A worm gearmotor sits on a shaft and is kept from turning by a 200 mm arm. We need the fixed point that holds the arm's end: two per plant, ten a year.

Take the front face of the station's leg as datum. The leg is a 70 mm square steel tube. The arm's pin axis lies 33.2 mm in front of that face, horizontal and parallel to it. The pin is an M12 x 30 screw through a rubber bush 18 mm long. The bush's inner end lies 2 mm outboard of the leg's centreline, and the screw comes in from the outboard side.

The motor gives 184 N m, and twice that at starting, so the pin sees 920 N and at worst 1,840 N, square to the arm. The arm slopes down toward the leg at 56° from horizontal. Starts and reversals are frequent.

A flat lug welded on edge to the leg puts the pin where it is needed with one small plate. It is laser-cut from 12 mm S235, 48 mm high, with a round end of 24 mm radius about the pin.

The M12 thread is tapped straight into the plate. Twelve millimetres gives one full diameter of thread, and the 30 mm screw passes through the 18 mm bush and just fills it. No nut is needed behind, but the screw is set with medium thread locker, since reversals could work it loose and free the gearmotor.

The bush's middle is 15 mm to the side of the plate's middle, so the pull also bends the lug sideways. At 1,840 N the horizontal part is 1,525 N: 1,525 × 15 / 1,152 mm³ = 20 MPa at the weld. The vertical part adds 1,029 × 33.2 / 4,608 mm³ = 7 MPa. Both are low enough for a weld that sees reversals.

CAD program (CadQuery, mm):

```python
"""Torque lug. The pin's axis is x = y = 0; x runs back to the leg's front face, at x = reach, and y runs up."""

import math
import cadquery as cq

TUBE = 70
POST_X = 520
OUTER_X = POST_X + TUBE / 2
SHAFT_X = -700
ARM_L = 200
ARM_ANGLE = -56
ARM_PIN_X = SHAFT_X + ARM_L * math.cos(math.radians(ARM_ANGLE))
LUG_T, LUG_R = 12, 24

reach = -OUTER_X - ARM_PIN_X
lug = (
    cq.Workplane("XY")
    .moveTo(0, -LUG_R)
    .lineTo(reach, -LUG_R)
    .lineTo(reach, LUG_R)
    .lineTo(0, LUG_R)
    .threePointArc((-LUG_R, 0), (0, -LUG_R))
    .close()
    .extrude(LUG_T)
    .faces(">Z")
    .workplane(origin=(0, 0, LUG_T))
    .hole(12)  # M12
)

result = lug
```
